A rover's hand is built on two thin side plates, which hang on the wrist pin. This part keeps them apart there.

- Pin: 12 mm, runs through both plates.
- The plates' inner faces stand 31.8 mm apart. A pulley 9.9 mm thick lies against one of them on the same pin; this part fills the rest.
- Outside the plates, bronze flanges leave 0.1 mm of play a side. The stack must not grow beyond that, or the wrist binds.
- Side load: 15 N at the scoops, 355 mm from the pin.
- The hand's cables hang in a slack loop under this part, between the plates, and are drawn against it when the hand tips up, so no sharp edges.
- Sand and dust; one a year.

The length is what matters: 31.8 − 9.9 = 21.9 mm, faced square at both ends. If it is long the wrist binds, and if it is short the plates can lean in.

A plain turned sleeve of 6061-T6 does the job. The bore is 12.1 mm, so it slides over the pin, and the plates do the locating.

I make it 26 mm across. The side load's moment of 5.3 N·m goes into the plates and the pin, so strength doesn't set this size. The wide ring is there for the cables, which bend over a radius of 13 mm on it instead of 6 mm on the bare pin. It also gives the thin plate and the pulley a broad, square seat. Small chamfers on the outer edges keep the cables from chafing. It is parted off from bar, then faced to length.

The model, in build123d:

```python
"""Wrist saddle."""

import math
from build123d import *

PIN_D = 12
BUSH_FLANGE = 3
END_PLAY = 0.1
FORK_Y = 22  # half the gap between the forearm's two cheeks, which hold the flanged bronze bushes
LUG_Y = FORK_Y - BUSH_FLANGE - END_PLAY
PULLEY_T = 9.9
PALM_T = 3
PALM_Z = LUG_Y - PALM_T
Y = Vector(0, 1, 0)
Z = Vector(0, 0, 1)
ALONG_X = Plane((0, 0, 0), x_dir=Z, z_dir=Y)  # sections (radius, x) of pieces that are turned about X


def rounded(points, closed):
    """The edges through corners (x, y) or (x, y, radius)."""
    corners, stops = [Vector(p[0], p[1]) for p in points], []
    for k, (point, corner) in enumerate(zip(points, corners)):
        if len(point) < 3 or not point[2]:
            stops.append((corner, None, corner))
            continue
        back, on = (corners[k - 1] - corner).normalized(), (corners[(k + 1) % len(corners)] - corner).normalized()
        half = math.radians(back.get_angle(on)) / 2
        reach = point[2] / math.tan(half)
        stops.append((corner + back * reach, corner + (back + on).normalized() * point[2] * (1 / math.sin(half) - 1), corner + on * reach))
    edges = []
    for k, (start, middle, end) in enumerate(stops):
        if middle is not None:
            edges.append(Edge.make_three_point_arc(start, middle, end))
        following = stops[(k + 1) % len(stops)][0]
        if (closed or k < len(stops) - 1) and (following - end).length > 1e-6:
            edges.append(Edge.make_line(end, following))
    return edges


def upward(face):
    return face if face.normal_at().Z > 0 else -face


def outline(points):
    return upward(Face(Wire(rounded(points, True))))


def turn(section, axis=Axis.Z, mode=Mode.ADD):
    """Revolves a section of corners (radius, height) into the piece being built."""
    revolve((Plane.XZ if axis == Axis.Z else ALONG_X) * outline(section), axis, mode=mode)


def sleeve(bore, outside, length, edge=0.3):
    return [(bore / 2, 0), (outside / 2 - edge, 0), (outside / 2, edge), (outside / 2, length - edge), (outside / 2 - edge, length), (bore / 2, length)]


SADDLE_D = 26
WRIST_SADDLE = sleeve(PIN_D + 0.1, SADDLE_D, 2 * PALM_Z - PULLEY_T)

with BuildPart() as saddle:
    turn(WRIST_SADDLE)

result = saddle.part
```
